- Floor of a small quadcopter's body. Datum: body centre, x right, y to the tail.
- Four 6 mm thick arms are clamped on its top face by M3 screws from below, on 20 and 30.5 mm squares about the datum and at (±15.25, ±29). Each arm brings up to 500 N of shear along the face.
- M3 posts, 5 mm round, stand at (±15.25, -54.5) and (±11.25, 83.5).
- Two upright 2 mm plates, centred on x = ±11, hold a camera between them and locate here with tabs 6.5 mm long at y = -44.2 and -66.5. They span y = -93 to -38.
- A video transmitter has M3 holes on a 20 mm square centred at y = 55.7. A 7 mm aerial leaves at the tail.
- Cable ties pass at (±8.5, -20.5), and a battery strap at (±17.3, 0).
- Bare wires may touch it. It must be light and cheap, and it lands on its screw heads.
- 2,000 a year.

The plate must insulate, stay cheap and hold many hole positions, which suits routed phenolic laminate. At 2,000 a year no punching die is needed. It is 2.5 mm thick, since it takes both arm shear and landings.

The body is 43 mm wide over the arm roots and narrows to 29.5 mm at nose and tail to save mass. The nose posts must stand outside the upright plates, whose outer faces are at x = 12. That puts their holes at the plate's edge, so each gets a round ear with 1.5 mm of laminate round the hole.

The tab slots are 6.6 x 2.1 mm, 0.1 mm over the tabs. Their corners are relieved 1.6 mm wide for a 1.5 mm cutter, so that square tabs seat fully. Between the transmitter's holes a window is left with two crossed 1.6 mm webs. The tail notch is 7 mm wide and 15 deep, with a tie slot on each side. An 11 mm centre hole, two 15.6 mm side slots and three further openings complete it.

The part in FreeCAD (millimetres):

```python
"""Bottom plate."""

import math

import FreeCAD as App
import Part
from FreeCAD import Vector

BOTTOM_T = 2.5
PLATE_T = 2
CROSS = 20
M3_CLEAR = 3.2
STACK_LARGE, STACK_SMALL = 30.5, 20  # flight controller squares, 30.5 x 30.5 and 20 x 20
POST_X, MIDDLE_POST_Y, NOSE_POST_Y = 15.25, 29, -54.5
TAIL_POST_X, TAIL_POST_Y = 11.25, 83.5
TIE_X, TIE_Y, TIE_D = 8.5, -20.5, 3.2  # cable tie passages
NARROW, WAIST, FLARE_END, FLARE_ANGLE, FLARE_R = 29.5, 43, 44.5, 15, 15
TAIL_Y, TAIL_DROP, TAIL_R = 87.5, 1.2, 4.5
NOTCH_W, NOTCH_DEPTH, NOTCH_R = 7, 15, 0.6
TAIL_SLOT_X, TAIL_SLOT_Y, TAIL_SLOT = 5.7, 83.2, (5.4, 2.2)
EAR_R, EAR_BLEND = 3.1, 1.5
CENTRE_HOLE = 11
LOW_STRAP_X, LOW_STRAP = 17.3, (15.6, 3.6)
CHIN_Y, CHIN_R = -88, 2
VTX_Y, VTX_SQUARE, VTX_HOLE, VTX_WEB = 55.7, 20, 3.2, 1.6  # video transmitter square, 20 x 20
VTX_WINDOW_X, LOW_WINDOW_R = 6.5, 1
LEAD_WINDOW = [(6.3, 41.5, 1.5), (4.8, 21.5, 1.5)]
CHIN_WINDOW_X, CHIN_WINDOW_Y, CHIN_WINDOW_H = 6.3, -79, 9.7
FLOOR_SLOT_Y, FLOOR_SLOT = -52, (22, 6)  # behind the camera
CAGE_X = (CROSS + PLATE_T) / 2
TAB_YS = (-44.2, -66.5)
TAB_L = 6.5
TAB_PLAY = 0.1
RELIEF = 1.6  # corner reliefs wide enough for a 1.5 cutter

Z = Vector(0, 0, 1)


def pair(x, y):
    return [(x, y), (-x, y)]


def square(side, y=0):
    return pair(side / 2, y + side / 2) + pair(side / 2, y - side / 2)


REAR_POSTS, FRONT_POSTS = pair(POST_X, MIDDLE_POST_Y), pair(POST_X, -MIDDLE_POST_Y)
SHORT_POSTS = REAR_POSTS + FRONT_POSTS
LONG_POSTS = pair(POST_X, NOSE_POST_Y) + pair(TAIL_POST_X, TAIL_POST_Y)
NUTS = square(STACK_SMALL) + square(STACK_LARGE)


def slope(angle):
    return math.tan(math.radians(angle))


def flipped(corners):
    """The same corners on the other side of the x axis, in running order."""
    return [(x, -y, r) for x, y, r in reversed(corners)]


def both_sides(half):
    """A whole outline from its right half."""
    return half + [(-x, y, r) for x, y, r in reversed(half) if x]


def outline(corners):
    """A solid of the plate's thickness through corners (x, y, radius)."""
    points = [Vector(x, y, 0) for x, y, r in corners]
    bends = []
    for i, (x, y, r) in enumerate(corners):
        p = points[i]
        if not r:
            bends.append((p, p, p))
            continue
        u = (points[i - 1] - p).normalize()
        v = (points[(i + 1) % len(points)] - p).normalize()
        half = u.getAngle(v) / 2
        setback = r / math.tan(half)
        middle = p + (u + v).normalize() * (r / math.sin(half) - r)
        bends.append((p + u * setback, middle, p + v * setback))
    edges = []
    for i, (start, middle, end) in enumerate(bends):
        if corners[i][2]:
            edges.append(Part.Arc(start, middle, end).toShape())
        edges.append(Part.LineSegment(end, bends[(i + 1) % len(bends)][0]).toShape())
    return Part.Face(Part.Wire(edges)).extrude(Z * BOTTOM_T)


def slot(length, width, x, y, rotation=0):
    """A round-ended slot of the given overall length, centred on (x, y)."""
    a, r = (length - width) / 2, width / 2
    edges = [
        Part.LineSegment(Vector(-a, -r, 0), Vector(a, -r, 0)).toShape(),
        Part.Arc(Vector(a, -r, 0), Vector(a + r, 0, 0), Vector(a, r, 0)).toShape(),
        Part.LineSegment(Vector(a, r, 0), Vector(-a, r, 0)).toShape(),
        Part.Arc(Vector(-a, r, 0), Vector(-a - r, 0, 0), Vector(-a, -r, 0)).toShape(),
    ]
    shape = Part.Face(Part.Wire(edges)).extrude(Z * BOTTOM_T)
    shape.Placement = App.Placement(Vector(x, y, 0), App.Rotation(Z, rotation))
    return shape


def holes(places, radius):
    return [Part.makeCylinder(radius, BOTTOM_T, Vector(x, y, 0)) for x, y in places]


WAIST_END = FLARE_END - (WAIST - NARROW) / 2 / slope(FLARE_ANGLE)


def deck(side, nose):
    """A full-length plate's blank, with the nose standoffs' ears, the antenna notch and its tie slots."""
    notch_y = TAIL_Y - NOTCH_DEPTH + NOTCH_W / 2
    tail = [(NOTCH_W / 2, notch_y, 0), (NOTCH_W / 2, TAIL_Y, NOTCH_R), (NARROW / 2, TAIL_Y - TAIL_DROP, TAIL_R)]
    flare = [(NARROW / 2, FLARE_END, FLARE_R), *side]
    blank = outline(both_sides(tail + flare + flipped(flare) + nose))
    ears = []
    for x, y in pair(POST_X, NOSE_POST_Y):
        ear = Part.makeCylinder(EAR_R, BOTTOM_T, Vector(x, y, 0))
        if x > 0:
            ear.rotate(Vector(x, y, 0), Z, 180)  # keeps the seam inside the plate
        ears.append(ear)
    blank = blank.multiFuse(ears).removeSplitter()
    corners = [
        e for e in blank.Edges
        if abs(abs(e.CenterOfMass.x) - NARROW / 2) < 0.01 and abs(e.CenterOfMass.y - NOSE_POST_Y) < EAR_R
    ]
    blank = blank.makeFillet(EAR_BLEND, corners)
    notch_end = Part.makeCylinder(NOTCH_W / 2, BOTTOM_T, Vector(0, notch_y, 0), Z, 180)
    notch_end.rotate(Vector(0, notch_y, 0), Z, 180)
    return blank.cut([notch_end] + [slot(*TAIL_SLOT, x, y, 90) for x, y in pair(TAIL_SLOT_X, TAIL_SLOT_Y)])


def tab_slots():
    """Slots for the camera plates' tabs, relieved sideways at both ends for the cutter."""
    width, length = PLATE_T + TAB_PLAY, TAB_L + TAB_PLAY - RELIEF
    slots = []
    for x, y in [place for y in TAB_YS for place in pair(CAGE_X, y)]:
        slots.append(Part.makeBox(width, length, BOTTOM_T, Vector(x - width / 2, y - length / 2, 0)))
        for way in (1, -1):
            slots.append(slot(PLATE_T + RELIEF, RELIEF, x, y + way * length / 2))
    return slots


def truss(x, height, y, web, radius):
    """The four openings that two webs, crossed at 45 degrees and meeting at y, leave of a window."""
    gap = web / math.sqrt(2)
    openings = []
    for way in (1, -1):
        openings.append(outline(both_sides([
            (0, y + way * gap, radius),
            (x, y + way * (x + gap), radius),
            (x, y + way * height / 2, radius),
        ])))
        openings.append(outline([
            (way * gap, y, radius),
            (way * x, y + x - gap, radius),
            (way * x, y - x + gap, radius),
        ]))
    return openings


def waist_openings():
    """The centre hole and the battery strap slots."""
    return holes([(0, 0)], CENTRE_HOLE / 2) + [slot(*LOW_STRAP, x, y, 90) for x, y in pair(LOW_STRAP_X, 0)]


chin = [(0, CHIN_WINDOW_Y + CHIN_WINDOW_H, LOW_WINDOW_R), (CHIN_WINDOW_X, CHIN_WINDOW_Y, LOW_WINDOW_R)]
plate = deck([(WAIST / 2, WAIST_END, FLARE_R)], [(NARROW / 2, CHIN_Y, CHIN_R)])
plate = plate.cut(waist_openings())
plate = plate.cut(tab_slots())
plate = plate.cut(truss(VTX_WINDOW_X, VTX_SQUARE, VTX_Y, VTX_WEB, LOW_WINDOW_R))
plate = plate.cut([
    outline(both_sides(LEAD_WINDOW)),
    outline(both_sides(chin)),
    slot(*FLOOR_SLOT, 0, FLOOR_SLOT_Y, 90),
])
plate = plate.cut(
    holes(SHORT_POSTS + LONG_POSTS + NUTS, M3_CLEAR / 2)
    + holes(square(VTX_SQUARE, VTX_Y), VTX_HOLE / 2)
    + holes(pair(TIE_X, TIE_Y), TIE_D / 2)
)

result = plate
Part.show(result)
```
